Two angular contact bearings carry the robot's elbow, back to back in one lug. Something must hold their inner rings apart, so that a shim behind one outer ring can set their preload.

The bearings are 17 x 40 x 12 mm. Their inner rings are 24 mm across outside, and the outer rings begin just beyond that. In the lug, a shoulder and a shim keep the outer rings 30.00 mm apart; the bore between is 25 mm. For the right preload the inner rings must end 0.02 mm closer together than the outer ones. The shim, 0.5 mm as drawn, is picked for each lug to give that, from a set of 0.2 to 0.8 mm in steps of 0.01, once the spacer, the shoulder and the rings' stand-out have been measured. A 17 mm pin runs through, and its M6 screw clamps the inner rings with about 10 kN.

The piece is dropped into the lug before the second bearing and the pin, so it can't be allowed to hang out of line. Sealed and greased for life; 300 a year.

Length comes first: 30.00 less 0.02 gives 29.98 mm, faced square at both ends. An error of 0.02 mm would cancel the preload or double it, so each piece is measured and the shim picked to suit; the lathe then need only hold the length within 0.05 mm either way. The rest is a short tube, turned and drilled from C45 bar and blackened.

The bore is 17.2 mm, so the pin passes freely. The end faces are 21 mm across, inside the 24 mm inner rings. With the bore's 0.3 mm chamfer that leaves 97.5 mm², and the screw's 10 kN presses on it with 103 MPa, which C45 bears easily.

Between the ends the tube grows to 24.6 mm. That leaves 0.2 mm all round in the 25 mm bore, so the piece centres itself while the pin is still missing. This larger part stops 0.5 mm short of each face, because at 24.6 mm it could otherwise rub on the outer rings.

CAD program (FreeCAD, mm):

```python
"""Elbow spacer."""

import FreeCAD as App
import Part
from FreeCAD import Vector

LEAD = 0.5  # from each end face to the larger diameter

B7203_WIDTH = 12
PIN_JOURNAL = 21
PRELOAD = 0.02
EYE_BORE = 25
SPACER_BORE = 17.2
BORE_CHAMFER = 0.3
LUG_HALF = 27


def spacer_section(eye_half, bearing_width):
    """Takes the pin screw's pull from one inner ring to the other, and centres itself in the eye."""
    half, bore, end, rim = eye_half - bearing_width - PRELOAD / 2, SPACER_BORE / 2, PIN_JOURNAL / 2, EYE_BORE / 2 - 0.2
    return [
        (bore, BORE_CHAMFER - half),
        (bore + BORE_CHAMFER, -half),
        (end, -half),
        (end, LEAD - half),
        (rim, LEAD - half),
        (rim, half - LEAD),
        (end, half - LEAD),
        (end, half),
        (bore + BORE_CHAMFER, half),
        (bore, half - BORE_CHAMFER),
    ]


section = spacer_section(LUG_HALF, B7203_WIDTH)
points = [Vector(r, 0, z) for r, z in section]
profile = Part.Face(Part.makePolygon(points + points[:1]))

result = profile.revolve(Vector(0, 0, 0), Vector(0, 0, 1), 360)
Part.show(result)
```
